This part holds the driven end of an 8 mm ball screw and joins it to its motor. The screw's axis is the datum, with x = 0 at the motor mount's face. The seat lies 12 mm below the axis, with M4 threads at x = −38, y = ±14.5. Two matched bearings, 15 mm outside and 10 mm long together, sit at x = −45.2 to −35.2, clamped by a 5 mm cap with M3 screws at y = ±7, z = ±7.5. A 16 × 20 mm coupling is centred at x = −11.5; its clamp screws, at x = −18.5 and −4.5, y = 5, are tightened from above. The mount has a 22 mm pilot bore and M4 threads at y = ±15.5. At end of travel the nut's bracket strikes at x = −50.2, y = −20 to −14.5, below the axis. Thrust reaches 340 N. Covers take M2.5 screws at (−35, −5.5), z = 18, and (−44.5, −17.5), z = 6. Make 200 yearly.

Thrust, alignment and the end stop all meet here, so I mill one block from 6061-T6 instead of joining several.

The bearing bore is 15 mm and 9.8 mm deep. The 10 mm pair stands 0.2 mm proud, so the cap clamps the bearings before it can touch the block. The holding screws at x = −38 pass beside the bearings, so thrust goes straight down to the seat.

A window from x = −32 to −5 and a 17.5 mm bore clear the coupling. At the sides the window is open at the top, so a spanner reaches the mount's screws behind a 5 mm wall. Two 4.5 mm holes through the ridge let a key reach the coupling's clamps. A 21.97 mm spigot centres the motor mount.

Two cheeks run forward to x = −50.2, level with the cap's face. The bracket strikes one of them, over about 5.5 × 5 mm: 340 / 27.5 = 12 MPa.

The model, in CadQuery:

```python
"""Motor block."""

import cadquery as cq


def grid(xs, ys):
    return [(x, y) for x in xs for y in ys]


def both(size, middle=0):
    return (middle - size, middle + size)


PITCH = {1.6: 0.35, 2: 0.4, 2.5: 0.45, 3: 0.5, 4: 0.7, 5: 0.8, 6: 1, 12: 1, 16: 1, 35: 1}
CLEAR = {2: 2.4, 2.5: 2.9, 3: 3.4, 4: 4.5}
COUNTERBORE = {2.5: 5.2, 3: 6, 4: 8}
SEAT = -12
ROOF = 18
BEARING_D = 15
BEARING_W = 5
BEARING_LIP = 13
BLOCK_L, BLOCK_W, BLOCK_STEP, RIDGE_W, BLOCK_SINK = 45, 40, 6, 20, 3.5
WINDOW_X, PILOT_D, SPIGOT_L, THROAT_D = (-32, -5), 22, 3, 17.5
WINDOW_Z, WINDOW_R, SPIGOT_D = (-9, 12), 4.5, PILOT_D - 0.03
CAP_T = 5
CAP_SCREWS = grid(both(7), both(7.5))
SEAT_DEEP = 2 * BEARING_W - 0.2  # the cap clamps the outer rings, its screws at 0.4 N m
CAP_X = SEAT_DEEP - BLOCK_L - 2 * BEARING_W
STOP_X, CHEEK_Y = CAP_X - CAP_T, 12  # the block's cheeks beside the cap are the hard stop
BLOCK_SCREWS = grid([-38], both(14.5))
COUPLING_X = -11.5
COUPLING_SCREWS, KEY_HOLE = grid(both(7), [5]), 4.5  # a key reaches each clamp screw through the block's ridge
MOUNT_SCREWS = grid(both(15.5), [0])
X_COVER_SCREWS = grid((-35, -262), [-5.5])
Y_COVER_POSTS = grid((-44.5, -258), [-17.5])  # clear of the cover's bend


def sunk(part, face, points, d, depth):
    return part.copyWorkplane(face).pushPoints(points).hole(d, depth)


def tapped(part, face, points, d, depth):
    """A blind thread and its tap drill."""
    part = sunk(part, face, points, d, depth)
    return sunk(part, face, points, d - PITCH[d], depth + 1.6 * PITCH[d])


def bearing_stand(x0, x1, top, screws):
    """A block on the drive's seat, with a ridge round the bearings and a counterbored step at each side."""
    base = cq.Workplane("XY", origin=((x0 + x1) / 2, 0, SEAT))
    upright = (True, True, False)
    return (
        base.box(x1 - x0, BLOCK_W, BLOCK_STEP - SEAT, centered=upright)
        .union(base.box(x1 - x0, RIDGE_W, top - SEAT, centered=upright))
        .copyWorkplane(cq.Workplane("XY", origin=(0, 0, BLOCK_STEP)))
        .pushPoints(screws)
        .cboreHole(CLEAR[4], COUNTERBORE[4], BLOCK_SINK)
    )


step = cq.Workplane("XY", origin=(0, 0, BLOCK_STEP))
roof = cq.Workplane("XY", origin=(0, 0, ROOF))
front = cq.Workplane("YZ")
rear = cq.Workplane(cq.Plane(origin=(-BLOCK_L, 0, 0), xDir=(0, -1, 0), normal=(-1, 0, 0)))

cheeks = (
    cq.Workplane("XY", origin=((STOP_X - BLOCK_L) / 2, 0, SEAT))
    .pushPoints(grid([0], both((CHEEK_Y + BLOCK_W / 2) / 2)))
    .rect(-BLOCK_L - STOP_X, BLOCK_W / 2 - CHEEK_Y)
    .extrude(BLOCK_STEP - SEAT)
)

# centres the motor mount
spigot = cq.Workplane("YZ").circle(SPIGOT_D / 2).extrude(SPIGOT_L)

# room for the coupling
window = (
    cq.Workplane("XY", origin=(sum(WINDOW_X) / 2, 0, sum(WINDOW_Z) / 2))
    .box(WINDOW_X[1] - WINDOW_X[0], BLOCK_W, WINDOW_Z[1] - WINDOW_Z[0])
    .edges("|Y")
    .fillet(WINDOW_R)
)

block = bearing_stand(-BLOCK_L, 0, ROOF, BLOCK_SCREWS).union(cheeks).union(spigot).cut(window)
block = sunk(block, front.workplane(offset=SPIGOT_L), [(0, 0)], THROAT_D, SPIGOT_L - WINDOW_X[1] + 5)
block = block.copyWorkplane(rear).pushPoints([(0, 0)]).cboreHole(BEARING_LIP, BEARING_D, SEAT_DEEP)
block = tapped(block, rear, CAP_SCREWS, 3, 6)
block = sunk(block, front, MOUNT_SCREWS, CLEAR[4], -WINDOW_X[1])
block = sunk(block, cq.Workplane("XY", origin=(COUPLING_X, 0, ROOF)), COUPLING_SCREWS, KEY_HOLE, ROOF)
block = tapped(block, roof, X_COVER_SCREWS[:1], 2.5, 7)
block = tapped(block, step, Y_COVER_POSTS[:1], 2.5, 7)

result = block
```
